The outer end of a robot arm's hub has open weight-saving holes and screw heads that collect dust. Close it off neatly.

The hub's end face is Ø90 and is our datum. In its middle is a pocket, Ø32 and 10.5 mm deep, with an M6 thread 16 mm deep in its floor. Six M6 cap screws stand on the face on Ø50, the first at 30°; their heads are Ø10 × 6 mm and must keep bearing on the hub itself, since they carry the arm. The weight-saving holes are Ø14 on Ø70, at 60°, 120°, 180°, 240° and 300°.

The arm swings at up to 900°/s and reverses at every pick, so nothing may work loose or stand out to catch. The cap carries no other load. 600 a year.

The cap must leave the six screws alone, so it gets six flat-bottomed pockets from below, Ø11 × 6.5 mm, which clear their heads by 0.5 mm at the side and above. The disc has the hub's Ø90 and covers all five weight-saving holes. A 6 mm disc, the height of the heads, with six through holes would end flush too, but the heads' sockets and a 0.5 mm gap round each head would stay open and collect dust. I make the disc 8 mm thick, which leaves 1.5 mm of metal over the heads. The only socket still open is that of the cap's own middle screw.

A spigot, Ø31.9 × 10 mm, centres it in the pocket and stops 0.5 mm short of the floor, so the disc seats on the hub's face. One countersunk M6 through the middle, set with thread lock, holds it. An M6 × 30 gets about 11.5 mm of thread and leaves nothing standing out.

It is turned from 6061 bar, with the six pockets milled afterwards, then anodised. Between each pocket and the spigot 3.5 mm of face remains. The outer edge has a 1 mm chamfer.

CAD program (CadQuery, mm):

```python
"""Hub cap. Held by its middle screw; the heads of the six flange screws bear on the hub, covered by its blind pockets."""

import cadquery as cq

CLEAR = {3: 3.4, 4: 4.5, 5: 5.5, 6: 6.6, 8: 9, 10: 11, 12: 13.5}
CBORE = {4: 8, 6: 11, 8: 14, 10: 17}
COUNTERSINK = {6: 13.6}  # ISO 10642
LEAD_IN = 0.5
HUB_D = 90
HUB_PCD = 50
HUB_CAP_THICK = 8
HUB_CAP_POCKET = 6.5  # from below, 0.5 deeper than the screws' heads are high
HUB_CAP_PILOT = 32
HUB_CAP_SPIGOT = 10

HUB_CAP_PROFILE = [(HUB_CAP_PILOT / 2 - 0.55, -HUB_CAP_SPIGOT), (HUB_CAP_PILOT / 2 - 0.05, LEAD_IN - HUB_CAP_SPIGOT), (HUB_CAP_PILOT / 2 - 0.05, 0),
                   (HUB_D / 2, 0), (HUB_D / 2, HUB_CAP_THICK - 1), (HUB_D / 2 - 1, HUB_CAP_THICK)]

pockets = (
    cq.Workplane("XY")
    .polarArray(HUB_PCD / 2, 30, 360, 6)
    .circle(CBORE[6] / 2)
    .extrude(HUB_CAP_POCKET)
)

cap = (
    cq.Workplane("XZ")
    .polyline([(0, -HUB_CAP_SPIGOT), *HUB_CAP_PROFILE, (0, HUB_CAP_THICK)])
    .close()
    .revolve(360, (0, 0, 0), (0, 1, 0))
    .faces(">Z")
    .workplane(origin=(0, 0, HUB_CAP_THICK))
    .cskHole(CLEAR[6], COUNTERSINK[6], 90)
    .cut(pockets)
)

result = cap
```
